Three planet gears at the input end of a gear unit have straight teeth and nothing to stop them drifting backwards off their pins, so they need a stationary face to run against. The gears are 18.8 mm across, their centres are 12.6 mm from the axis, and their rear faces stand 1.1 mm in front of the housing's rear face. The housing has a counterbore there, 44.5 mm in diameter and 1 mm deep, and a fixed web with a 38 mm bore closes it from 0.2 mm behind. A sun gear of 8.8 mm diameter enters through the middle at assembly. Thrust is slight, everything runs in grease, and 400 are needed a year.

With so little thrust a flat washer is enough, laser cut from spring steel strip. The strip is hard enough for gears to rub on, and comes flat. Tumbling takes off the burrs that would otherwise scrape the planets.

It is 1 mm thick, the depth of the counterbore, which leaves 0.1 mm behind the planets, or 0.3 mm when it lies back on the web. The outside is 44.3 mm: 0.1 mm a side in its seat, and 3 mm of overlap on the web that keeps it in.

The 13 mm bore lets the sun through with 2 mm to spare all round, so it can be steered in blind. The washer still covers each planet from 6.5 mm off the axis outwards, well over half its face, including most of its hub.

The part in CadQuery (millimetres):

```python
"""End washer."""

import cadquery as cq

END_WASHER = (13, 44.3, 1)

bore, outside, length = END_WASHER

result = cq.Workplane("XY").circle(outside / 2).circle(bore / 2).extrude(length)
```
